- Closes the front of a cart's mast over the electrics, and comes off for service.
- Datum: the mast's top edge, and its middle.
- It lies on two steel lips. Their flat faces run from 110 to 134.5 mm each side, where the corner bends begin.
- M4 press-in nuts sit 121 to each side, at 100, 637, 1,077 and 1,477 down.
- A lift-off lid surrounds the mast; its top is about 1,435 down. A fixed shoulder lies 1,525 down. The cover must come off with only the lid lifted, and leave no gap in view.
- Nothing may stand proud of its face.
- The cart is top-heavy, so weight up here counts.
- Indoors. 300 a year.

Between the lid's top and the fixed shoulder there are 90 mm in which the cover may end. It ends 1,507 down: hidden by the lid, yet free once that is off. At the top it stops 1 mm short of the edge.

It is 266 wide, so each side stops 1.5 mm before the mast's bends and the sheet lies flat.

Flush screws set the thickness. An M4 countersink 9 mm across, round a 5 mm hole, is 2 mm deep. In 2 mm sheet it would leave a knife edge; 3 mm leaves 1 mm of full hole under the head.

In aluminium that makes 3.2 kg. Steel would weigh 9.4, high on a top-heavy cart. 5052 sheet is laser-cut, drilled and countersunk, then powder coated. It needs no bends, because eight screws hold it to stiff lips.

CAD program (CadQuery, mm):

```python
"""Mast cover. x runs across from the mast's middle and y up from the floor; the mast's top edge, under its 3 mm cap, is at y = 2207. The face in view is at z = 0."""

import cadquery as cq

SUNK_HEAD = 9
MAST_HALF = 140
MAST_TOP = 2210
CAP_T = 3
MAST_COVER_T = 3
MAST_Z1 = MAST_TOP - CAP_T
MAST_SEAM = 1470  # here the mast's two lengths are welded and ground flush; the cover is one sheet
MAST_COVER_Z0 = 700
COVER_SCREW_Y = 121
COVER_SCREW_Z = (MAST_COVER_Z0 + 30, 1130, MAST_SEAM + 100, MAST_Z1 - 100)

cover = (
    cq.Workplane("XY", origin=(0, MAST_COVER_Z0, 0))
    .box(2 * (MAST_HALF - 7), MAST_Z1 - 1 - MAST_COVER_Z0, MAST_COVER_T, centered=(True, False, False))
    .edges("|Z")
    .fillet(2)
    .copyWorkplane(cq.Workplane("YX"))
    .pushPoints([(z, s * COVER_SCREW_Y) for s in (-1, 1) for z in COVER_SCREW_Z])
    .cskHole(5, SUNK_HEAD, 90)
)

result = cover
```
